One belt in a folding robot arm runs round a toothed wheel that must stand still on a post while the link swings round it. Design that wheel.

Depths are measured down from the lower face of the bearing above.

- Post: 20 mm diameter, with a flat 9 mm from the axis that starts at depth 1 mm and runs on down.
- Bearing: its inner ring is 23.8 mm outside and must be pressed by this part. Everything outside that ring turns, and screw heads there reach down to depth 2.5 mm.
- A ring nut presses from below at depth 18 mm.
- Belt: 12 mm wide, 5 mm HTD pitch, at depth 5.5 to 17.5 mm, 30 teeth, no play. Its upper edge needs guiding.
- The belt's other wheel also has 30 teeth. With the arm straight it lies 245 mm away along the flat's normal, with a groove on that line.
- Peak torque: 2.8 N m.
- The robot is built 150 times a year.

The wheel has two jobs: it holds the belt, and it passes the nut's clamping force to the bearing. It is therefore one solid turned piece of 6061-T6, 18 mm long.

Its nose is 23.5 mm across, just inside the inner ring's 23.8 mm, so it presses that ring and touches nothing that turns. A D-shaped bore takes the torque from the post's flat. Its first 3 mm are fully round, because the post is still round for 1 mm below the bearing.

Thirty grooves are milled 13 mm long in a 46.6 mm rim. The belt pulls with 2.8 / 0.0239 = 117 N at peak. The centre distance, 245 mm, is exactly 49 pitches, so one groove lies on the flat's normal and the belt meshes with both wheels.

A flange, 1.5 mm thick and 50.6 mm across, guides the belt's upper edge and stays 1 mm below the turning screw heads. The lower side has no flange.

The part in build123d (millimetres):

```python
"""Middle pulley. z points up: the bearing's lower face, depth 0, is at z = 30.05, and the nut presses at z = 12. The flat's normal is x."""

from math import acos, asin, atan2, cos, degrees, hypot, pi, radians, sin
from build123d import *

LINK = 122.5
LEAD_IN = 0.5
PLAY = 0.04
B6804 = (20, 32, 7, 23.8)
JOURNAL = B6804[0]
INNER_SHOULDER = 23.5
PRELOAD = 0.05
HTD5 = (5, 0.57, 3.2, 2.2, 1.7, 0.5)
GROOVE_FLANK = 6
TIGHT_HTD5 = (*HTD5[:2], 3.05, 2.16, *HTD5[4:])  # the root of the arm's grooves has the round of the belt's teeth, and leaves them no play
LINK_H = 37.5
LINK_GAP = 1.5
LINK_STEP = LINK_H + LINK_GAP
ARM_TEETH = ((60, 30), (30, 30), (20, 40))
TEETH_Z = (12, 25)
POST_FLAT = 9
POST_BEARINGS = (14.5, -9)


def polar(r, angle, centre=(0, 0)):
    return centre[0] + r * cos(radians(angle)), centre[1] + r * sin(radians(angle))


def disc(d, at=(0, 0)):
    with BuildSketch() as sketch, Locations(at):
        Circle(d / 2)
    return sketch.sketch


def oblong(w, h, at=(0, 0), r=0):
    with BuildSketch() as sketch, Locations(at):
        RectangleRounded(w, h, r) if r else Rectangle(w, h)
    return sketch.sketch


def span(x0, x1, y0, y1, r=0):
    return oblong(abs(x1 - x0), abs(y1 - y0), ((x0 + x1) / 2, (y0 + y1) / 2), r)


def hull(*circles):
    """The band round circles (x, y, r), given anticlockwise; one with a negative r presses it in."""
    pairs = list(zip(circles, circles[1:] + circles[:1]))
    leaves = [degrees(atan2(b[1] - a[1], b[0] - a[0]) - acos((a[2] - b[2]) / hypot(b[0] - a[0], b[1] - a[1]))) for a, b in pairs]
    edges = []
    for k, (a, b) in enumerate(pairs):
        wrap = (leaves[k] - leaves[k - 1]) % 360 - 360 * (a[2] < 0)
        edges.append(Edge.make_three_point_arc(*(polar(a[2], leaves[k - 1] + wrap * t, a) for t in (0, 0.5, 1))))
        edges.append(Edge.make_line(polar(a[2], leaves[k], a), polar(b[2], leaves[k], b)))
    return Sketch([Face(Wire(edges))])


def pad(shape, z0, z1, on=Plane.XY, mode=Mode.ADD):
    extrude(on.offset(min(z0, z1)) * shape, amount=abs(z1 - z0), dir=on.z_dir, mode=mode)


def pocket(shape, z0, z1, on=Plane.XY):
    pad(shape, z0, z1, on, Mode.SUBTRACT)


def half_section(*corners):
    """Corners (diameter, z) or (diameter, z, chamfer), as a face beside the z axis."""
    points, places = [], [Vector(c[0] / 2, 0, c[1]) for c in corners]
    for k, corner in enumerate(corners):
        here, beside = places[k], (places[k - 1], places[(k + 1) % len(places)])
        points += [here + (other - here).normalized() * corner[2] for other in beside] if len(corner) > 2 else [here]
    return Face(Wire.make_polygon(points))


def turned(*corners, mode=Mode.ADD):
    revolve(half_section(*corners), Axis.Z, mode=mode)


def spots(points, z, under=False, on=Plane.XY):
    """Places for holes or screws that go in at z, from above or from under."""
    return [on.location * Pos(x, y, z) * Rot(180 if under else 0, 0, 0) for x, y in points]


def holes(steps, points, z, under=False, on=Plane.XY):
    """Holes whose wall runs through steps (diameter, depth)."""
    tool = Solid.revolve(half_section((0, 0), *((d, -depth) for d, depth in steps), (0, -steps[-1][1])), 360, Axis.Z)
    add([place * tool for place in spots(points, z, under, on)], mode=Mode.SUBTRACT)


def bored(d, depth, lead_in=LEAD_IN):
    return [(d + 2 * lead_in, 0), (d, lead_in), (d, depth)]


def tip_r(teeth, belt):
    return teeth * belt[0] / (2 * pi) - belt[1]


def groove_side(teeth, belt, offset=0):
    """Half an HTD groove that lies along x, or a cutter's path beside it: the root's middle, both ends of the flank, and the middle and end of the mouth's round."""
    tip, root_r, mouth_r = tip_r(teeth, belt), belt[2] / 2, belt[5]
    root = tip - belt[3] + root_r, 0
    half = GROOVE_FLANK + degrees(asin((root_r + mouth_r - root[0] * sin(radians(GROOVE_FLANK))) / (tip - mouth_r)))
    mouth, inward = polar(tip - mouth_r, half), GROOVE_FLANK - 90
    return [polar(root_r - offset, angle, root) for angle in (180, inward + 180)] + [polar(mouth_r + offset, angle, mouth) for angle in (inward, (inward + half) / 2, half)]


def grooves(teeth, belt, z0, z1, first=0):
    """A timing pulley's grooves: a round root, flanks that open, and a round into each land."""
    tip, (bottom, *left) = tip_r(teeth, belt), groove_side(teeth, belt)
    right, pitch = [(x, -y) for x, y in left], 360 / teeth
    tooth = [Edge.make_three_point_arc(*right[:0:-1]), Edge.make_line(right[1], right[0]), Edge.make_three_point_arc(right[0], bottom, left[0]), Edge.make_line(*left[:2]),
             Edge.make_three_point_arc(*left[1:]), Edge.make_three_point_arc(left[3], polar(tip, pitch / 2), Vector(right[3]).rotate(Axis.Z, pitch))]
    rim = Wire([edge.rotate(Axis.Z, first + k * pitch) for k in range(teeth) for edge in tooth])
    pocket(Sketch([Face(Wire.make_circle(tip + 1), [rim])]), z0, z1)


AXIS = [(0, 0)]
LINK_LENGTHS = (LINK, 2 * LINK, LINK)
POST_RINGS = (POST_BEARINGS[0] - PRELOAD, POST_BEARINGS[1] + PRELOAD)  # the inner rings


def first_groove(k):
    """The angle of a standing pulley's grooves at which, with the arm straight, its belt's free run holds a whole number of teeth."""
    standing, turning = (tip_r(teeth, HTD5) + HTD5[1] for teeth in ARM_TEETH[k])
    half_loop = hull((0, 0, standing), (LINK_LENGTHS[k], 0, turning)).wire().length / 2
    return degrees(round(half_loop, 3) % HTD5[0] / standing)


k = 1

teeth = ARM_TEETH[k][0]
tip, top, bore = 2 * tip_r(teeth, HTD5), POST_RINGS[1] + LINK_STEP, JOURNAL + PLAY
with BuildPart() as part:
    turned((0, TEETH_Z[0]), (tip, TEETH_Z[0], 0.3), (tip, TEETH_Z[1]), (tip + 4, TEETH_Z[1]), (tip + 4, TEETH_Z[1] + 1.5), (INNER_SHOULDER, TEETH_Z[1] + 1.5),
           (INNER_SHOULDER, top), (0, top))
    pocket(disc(bore) - span(POST_FLAT + PLAY / 2, bore, -bore, bore), TEETH_Z[0], top)
    holes(bored(bore, 3), AXIS, top)
    grooves(teeth, TIGHT_HTD5, *TEETH_Z, first_groove(k))

result = part.part
```
